- Stands at the back of a robot's outer arm and carries the top panel with the cable conduit, so that the plastic cover hangs on it and not the reverse.
- Datum: elbow axis, arm underside z = 0, x to the rear. The frame's rear seat is at x 46.5 where z is 52, leaning 1.5° forward, with M4 threads at y ±12, 19.5 and 44.5 mm up.
- The panel, 133 × 65 mm, x −101 to 32, lies at z 200. Its M4 screws are at x −96.5, y ±22 and x −17, y ±28, and an M4 earth stud points down at x 6, y 27. Beneath it hang a socket, air unions, a push button and a lamp, all within x −91 to −28 and y ±28.5, and, on the elbow axis, a conduit nut 41.6 mm across.
- The cover, 3 mm thick, lies against it behind and on top and is screwed to it with M4: on top at x −95.5 and 6, y ±40, and behind at y ±12, 72.5 and 172 mm up.
- Load: 20 N from the whipping conduit, at about z 250, where its fitting grips it.
- It must be earthed. 1,000 a year, no tools.

A leg up the back and a top over the elbow make an L, which sheet gives with one bend. I use 4 mm DC01, laser cut: thick enough to tap M4 for panel and cover, so only the earth stud needs a nut behind it. The leg is 38 mm wide, leans with the seat, and is bent at a 9 mm inside radius. From the upper frame screws to the conduit is about 205 mm, so 20 N gives 4.1 N m, and 53 MPa in the 29 × 4 mm left beside the two screw holes.

The top widens to 92 mm, to reach cover screws at y ±40. A window 64.5 × 59 mm clears the socket, unions, button and lamp, and runs back into a round-ended throat 46 mm wide that passes the conduit nut. Powder coating covers it, except in the twelve threads, which are plugged for it, and on both sides of one 4.5 mm hole, where an earth stud clamps panel and bracket metal to metal.

The part in build123d (millimetres):

```python
"""Conduit bracket."""

import math
from dataclasses import dataclass
from build123d import *

DOWN = (Align.CENTER, Align.CENTER, Align.MAX)
PITCH = {3: 0.5, 4: 0.7, 5: 0.8, 6: 1, 8: 1.25, 10: 1.5}  # ISO metric coarse
CLEAR = {3: 3.4, 4: 4.5, 5: 5.5, 6: 6.6, 8: 9, 10: 11}  # ISO 273 medium


def pairs(y, *xs):
    return [(x, side * y) for x in xs for side in (-1, 1)]


def lean(height, angle):
    return height * math.tan(math.radians(angle))


@dataclass(frozen=True)
class Holes:
    """Like holes, with their mouths at z on a face; way is -1 where the mouths look down."""

    at: list
    z: float
    d: float
    depth: float
    how: str = "drill"  # or tap, ream
    way: int = 1
    blind: bool = False
    head: tuple = (0, 0)  # counterbore: diameter, depth
    sink: float = 0  # countersink diameter
    face: Location = Location()

    @property
    def core(self):
        """Diameter and depth of the drill under a thread."""
        return {8: 6.8}.get(self.d, self.d - PITCH[self.d]), self.depth + 3 * PITCH[self.d] * self.blind

    def mouths(self, above=0):
        return [self.face * Pos(x, y, self.z + self.way * above) * Rot(90 - 90 * self.way, 0, 0) for x, y in self.at]

    def seats(self):
        """Where the screw heads bear."""
        return self.mouths(-self.head[1])

    def threads(self):
        return [{"male": False, "d": self.d, "pitch": PITCH[self.d], "from": list(a.position), "to": list(b.position)}
                for a, b in zip(self.mouths(), self.mouths(-self.depth))]


PANEL_T = 2
STUD = (4, 12)
SEAM = 52
BRACKET_T, BRACKET_LEG, BRACKET_TOP, BRACKET_FOOT, BRACKET_BEND, BRACKET_FRONT = 4, 38, 92, 9, 9, -102
BRACKET_SCREWS_Y, BRACKET_FRAME_Z, BRACKET_COVER_Z = 12, (19.5, 44.5), (72.5, 172)
BRACKET_NECK = [(33, BRACKET_LEG / 2), (30, 29), (12, BRACKET_TOP / 2)]  # from the strap out to the top
COVER_H = 151
COVER_WALL = 3
COVER_DRAFT = 1.5
COVER_BACK = 53.5
COVER_TOP_AT = pairs(40, -95.5, 6)
USER_WINDOW, USER_WINDOW_X, USER_THROAT, USER_THROAT_X = (64.5, 59), -59.25, 46, 3  # in the bracket
USER_AT = pairs(22, -96.5) + pairs(28, -17)
TOP_Z = SEAM + COVER_H
BRACKET_Z = TOP_Z - COVER_WALL - BRACKET_T  # underside of its top
LEG = Pos(COVER_BACK - COVER_WALL - BRACKET_T, 0, SEAM) * Rot(0, -COVER_DRAFT, 0) * Plane((0, 0, -SEAM), (0, 1, 0), (1, 0, 0)).location
LEG_TAPS = Holes([(y, z) for z, y in pairs(BRACKET_SCREWS_Y, *BRACKET_FRAME_Z)], 0, 4, 12.5, "tap", face=LEG)
USER_EARTH = Holes([(6, 27)], PANEL_T, STUD[0], PANEL_T)
BRACKET_EARTH = Holes(USER_EARTH.at, BRACKET_Z + BRACKET_T, CLEAR[4], BRACKET_T)
BRACKET_BOLTS = Holes(LEG_TAPS.at, BRACKET_T, CLEAR[4], BRACKET_T, face=LEG)
BRACKET_BACK_TAPS = Holes([(y, z) for z, y in pairs(BRACKET_SCREWS_Y, *BRACKET_COVER_Z)], BRACKET_T, 4, BRACKET_T, "tap", face=LEG)
BRACKET_TOP_TAPS = Holes(COVER_TOP_AT, BRACKET_Z + BRACKET_T, 4, BRACKET_T, "tap")
USER_TAPS = Holes(USER_AT, BRACKET_Z + BRACKET_T, 4, BRACKET_T, "tap")


def drill(*groups):
    """Cuts the holes into the part that is being built."""
    for holes in groups:
        with Locations(*holes.mouths()):
            Cylinder(holes.d / 2, holes.depth, align=DOWN, mode=Mode.SUBTRACT)
            if holes.how == "tap" and holes.blind:
                Cylinder(holes.core[0] / 2, holes.core[1], align=DOWN, mode=Mode.SUBTRACT)
            if holes.head[0]:
                Cylinder(holes.head[0] / 2, holes.head[1], align=DOWN, mode=Mode.SUBTRACT)
            if holes.sink:
                Cone(holes.d / 2, holes.sink / 2, (holes.sink - holes.d) / 2, align=DOWN, mode=Mode.SUBTRACT)


def rounded(size, radius, at=(0, 0)):
    with BuildSketch() as sketch:
        with Locations(at):
            RectangleRounded(*size, radius)
    return sketch.sketch


def prism(sketch, z0, z1, taper=0, mode=Mode.ADD, face=Location()):
    """Extrudes a plan from z0 to z1; a positive taper narrows it on the way."""
    plan = face * Pos(0, 0, z0) * sketch
    return extrude(plan, abs(z1 - z0), dir=Plane(face).z_dir * math.copysign(1, z1 - z0), taper=taper, mode=mode)


def user_window():
    with BuildSketch() as sketch:
        add(rounded(USER_WINDOW, 6, (USER_WINDOW_X, 0)))
        with Locations((USER_THROAT_X - USER_THROAT / 2, 0)):
            SlotCenterToCenter(USER_THROAT, USER_THROAT)
    return sketch.sketch


def bracket_corner():
    """Where the undersides of the bracket's leg and top would meet: x, and how far up the leg's slope that is from the arm's underside."""
    rise = BRACKET_Z - SEAM
    return COVER_BACK - COVER_WALL - BRACKET_T - lean(rise, COVER_DRAFT), SEAM + rise / math.cos(math.radians(COVER_DRAFT))


def bracket_top_plan(back):
    """The top of the bracket, narrowing into a strap that ends at x = back."""
    side = [(back, BRACKET_LEG / 2), *BRACKET_NECK, (BRACKET_FRONT, BRACKET_TOP / 2)]
    with BuildSketch() as sketch:
        with BuildLine():
            Polyline(*side, *[(x, -y) for x, y in side[::-1]], close=True)
        make_face()
        fillet(sketch.vertices().group_by(Axis.X)[0], 5)
        add(user_window(), mode=Mode.SUBTRACT)
    return sketch.sketch


corner, leg = bracket_corner()
setback = lean(BRACKET_BEND, (90 - COVER_DRAFT) / 2)
with BuildPart() as part:
    prism(bracket_top_plan(corner - setback), BRACKET_Z, BRACKET_Z + BRACKET_T)
    revolve(part.faces().sort_by(Axis.X)[-1], Axis((corner - setback, 0, BRACKET_Z - BRACKET_BEND), (0, 1, 0)), 90 - COVER_DRAFT)
    with BuildSketch(mode=Mode.PRIVATE) as strap:
        with Locations((0, BRACKET_FOOT)):
            Rectangle(BRACKET_LEG, leg - setback - BRACKET_FOOT, align=(Align.CENTER, Align.MIN))
        fillet(strap.vertices().group_by(Axis.Y)[0], 5)
    prism(strap.sketch, 0, BRACKET_T, face=LEG)
    drill(BRACKET_BOLTS, BRACKET_BACK_TAPS, BRACKET_TOP_TAPS, USER_TAPS, BRACKET_EARTH)

result = part.part
```
